The front wheel of a crawler track slides back and forth in a fork formed by its side beam. This part carries one of the wheel's slide blocks from below and stiffens the wall beside it.

Lengths from the beam's front edge, widths from the wall, heights from the wheel's axis:
- The block is 25 wide and starts 0.5 from the wall. Its underside is at -35 and needs 0.5 of play.
- An upright rib stands on the part from 300 to 312, with a foot 34 wide.
- A cross plate from 415 to 427 has a slot for the part, 29 deep and 13 high.
- A second cross plate begins at 597; the part must tie into it.
- Roller hubs below leave 42 of width.
- Load: 4.2 kN down at the front edge; up to 10 kN sideways on the wheel.
- Grit and water; 400 a year.

Three neighbours want three widths, so a plain bar won't do. A laser-cut strip of 12 mm S355 can change width along its length for nothing, and it welds to the wall.

It starts 25 wide under the block and grows to 34 by 188 mm. It stays 34 to 358 mm, which gives the rib its full foot. Then it tapers to 12 at the second cross plate, 597 mm back. Where it enters the slot at 415 it is 28.8 wide, so it just passes the 29 deep opening.

With a square wall edge, the strip couldn't be welded properly under the block. A bead in the upper corner would stand in the way of the block, which runs 0.5 from the wall and 0.5 above the strip. A bead below alone would let the joint open at the top under the load. So the wall edge has a 5 mm bevel at 45° from the front to the rib at 300. The upper groove is welded full and ground flush, right into the corner. The bevel is on both faces, so that one strip, turned over, still serves both walls of the fork. The lower groove is welded full too, and its bead may stand proud. The 2 mm left between the grooves lies at mid-thickness, where it hardly counts in bending.

The block's load stands about 13 mm from the wall. Even if only 50 mm of length carries it, 4,200 x 13 / 1,200 mm³ = 46 MPa. The sideways push on the wheel is the reason to run the strip all the way back: it makes the wall stiffer as far as the second cross plate. That case needs a load test.

The part in CadQuery (millimetres):

```python
"""Lower guide rail: x from the wall, y = length from the beam's front edge - 808, z through the thickness.

The top lies 35.5 below the wheel's axis. It is z = 12 at one wall of the fork and z = 0 at the other, where the strip is turned over.
"""

import cadquery as cq

BEAM_FRONT = -808
REACTION_Y = -211
GUIDE = (20, 12, 300)  # width, thickness and length of the flat bar above the block; this part takes the thickness, and the length for its bevels
LOWER_RAIL = [(25, BEAM_FRONT), (34, -620), (34, -450), (12, REACTION_Y)]  # width at y
WELD_BEVEL = 5  # at 45 degrees on both faces, from the front to the rib; the upper weld is ground flush under the block


rail = (
    cq.Workplane("XY")
    .polyline([(0, BEAM_FRONT), *LOWER_RAIL, (0, REACTION_Y)])
    .close()
    .extrude(GUIDE[1])
)

bevels = (
    cq.Workplane("XZ", origin=(0, BEAM_FRONT + GUIDE[2], 0))
    .pushPoints([(0, z) for z in (0, GUIDE[1])])
    .polygon(4, 2 * WELD_BEVEL)
    .extrude(GUIDE[2] + WELD_BEVEL)
)

result = rail.cut(bevels)
```
